A table-top robot's hollow pedestal has an opening at the back, 120 mm wide and from 16 to 175 mm above the table. This part closes it and carries the connections. Positions are from the centre line and the table, seen from behind.

- Pedestal: M4 threads at x ±68, heights 10 and 176. Its rear face is 162 mm wide at the table and narrows by 1° a side. Another part starts at 183.5.
- A gland plate, 96 × 50 mm, centred at height 40, with six M4 screws at x 0 and ±42, heights 20.5 and 59.5. Cable sockets, 27 × 44 mm end on, must pass behind it.
- Four M14 air unions with 19 mm nuts, a DA-15 connector and an M16 earth gland.
- Inside: a battery bracket on two M3 screws at x 0, heights 131 and 161, and an M4 earth stud.
- It comes off for battery changes with everything connected.
- Indoor use; 600 a year.

Nothing here needs depth, so the panel is a flat 3 mm sheet of 5052 aluminium, laser-cut and powder-coated. The outline follows the pedestal's taper 1.5 mm inside its edge and stops at 183 mm, half a millimetre short of its neighbour.

The cable opening is 72 × 28 mm. A socket goes through end on, and the gland plate then covers the hole. Six 5.4 mm holes round it take self-clinching M4 nuts, because 3 mm of aluminium is a thin thread for screws that are undone in service. The two nuts at x 0 are centred only 5.5 mm from the opening's edge, and the earth stud 6 mm, where such M4 parts want about 7 mm. All three are therefore pressed in with a steel block filling the opening; without it the edge would bulge and they would hold poorly. The M3 threads for the bracket and connector are cut straight into the sheet.

The air unions stand in one column at 25 mm pitch, which leaves about 3 mm between the corners of their 19 mm nuts. They are at heights 79, 104, 129 and 154. The lowest nut's corner reaches down to 68.03 mm and the gland plate's edge is at 65 mm, which leaves 3 mm there too. With the column 3 mm lower the gap would be 0.03 mm, and coating and screw play would make them foul. Connector and earth gland share the other side. The earth stud sits at height 60, where the gland plate hides its head. On the inner face a 12 mm circle round the stud is masked from the powder, so that the earth lug lies on bare metal.

The model, in CadQuery:

```python
"""Connector panel, drawn flat: x to the right as seen from behind, y up from the table, z outward from the pedestal's rear face.
Names in _Y and _Z keep the robot's axes: they give x and y here."""

import math
import cadquery as cq

CLEAR = {3: 3.4, 4: 4.5, 5: 5.5, 6: 6.6, 8: 9, 10: 11}
CLINCH = {3: (4.2, 6.3, 1.5), 4: (5.4, 7.9, 2)}

COLUMN_R = 81
COLUMN_DRAFT = 1
PANEL_SCREW_Y = 68
PANEL_SCREW_Z = (10, 176)


def column_half(z):
    return COLUMN_R - z * math.tan(math.radians(COLUMN_DRAFT))


PANEL_T, PANEL_INSET, PANEL_CORNER = 3, 1.5, 3
PANEL_Z = (3, 183)
UNION_THREAD = 14
REAR_UNIONS = [(-24, 79 + 25 * k) for k in range(4)]  # two for 6 mm tube, then two for 4 mm; the lowest nut clears the gland plate by 3 mm
REAR_DSUB, EARTH_GLAND_AT, EARTH_GLAND_THREAD = (30, 126), (30, 86), 16
REAR_STUD_AT = (21, 60)
DSUB_SCREWS = 33.3
DSUB_CUTOUT = (28.5, 11.6)
GLAND_Z = 40
GLAND_WINDOW = (72, 28)
GLAND_SCREWS = [(x, GLAND_Z + s * 19.5) for x in (-42, 0, 42) for s in (-1, 1)]
BRACKET_SCREW_Z = (131, 161)

# (x, y) of each hole, and their diameter
PANEL_HOLES = [(s * PANEL_SCREW_Y, z) for z in PANEL_SCREW_Z for s in (1, -1)], CLEAR[4]
UNION_HOLES = REAR_UNIONS, UNION_THREAD + 0.4
GLAND_NUT_HOLES = GLAND_SCREWS, CLINCH[4][0]  # nuts at x = 0 and earth stud: pressed in with a steel block filling the opening
REAR_STUD_HOLE = [REAR_STUD_AT], 4
REAR_DSUB_TAPS = [(REAR_DSUB[0], REAR_DSUB[1] + s * DSUB_SCREWS / 2) for s in (-1, 1)], 3
BRACKET_TAPS = [(0, z) for z in BRACKET_SCREW_Z], 3
EARTH_GLAND_HOLE = [EARTH_GLAND_AT], EARTH_GLAND_THREAD + 0.4


def oblong(length, width, corner, at):
    return (
        cq.Workplane("XY", origin=(*at, 0))
        .rect(length, width)
        .extrude(PANEL_T)
        .edges("|Z")
        .fillet(corner)
    )


def panel_outline(low, high):
    return [(s * (column_half(z) - PANEL_INSET), z) for s, z in ((-1, low), (1, low), (1, high), (-1, high))]


def connector_panel_blank():
    return (
        cq.Workplane("XY")
        .polyline(panel_outline(*PANEL_Z))
        .close()
        .extrude(PANEL_T)
        .edges("|Z")
        .fillet(PANEL_CORNER)
        .cut(oblong(*GLAND_WINDOW, 10, (0, GLAND_Z)))
        .cut(oblong(*DSUB_CUTOUT[::-1], 2, REAR_DSUB))
    )


part = connector_panel_blank()
for points, d in (PANEL_HOLES, UNION_HOLES, EARTH_GLAND_HOLE, GLAND_NUT_HOLES, REAR_STUD_HOLE, REAR_DSUB_TAPS, BRACKET_TAPS):
    part = part.faces(">Z").workplane(origin=(0, 0, PANEL_T)).pushPoints(points).hole(d)

result = part
```
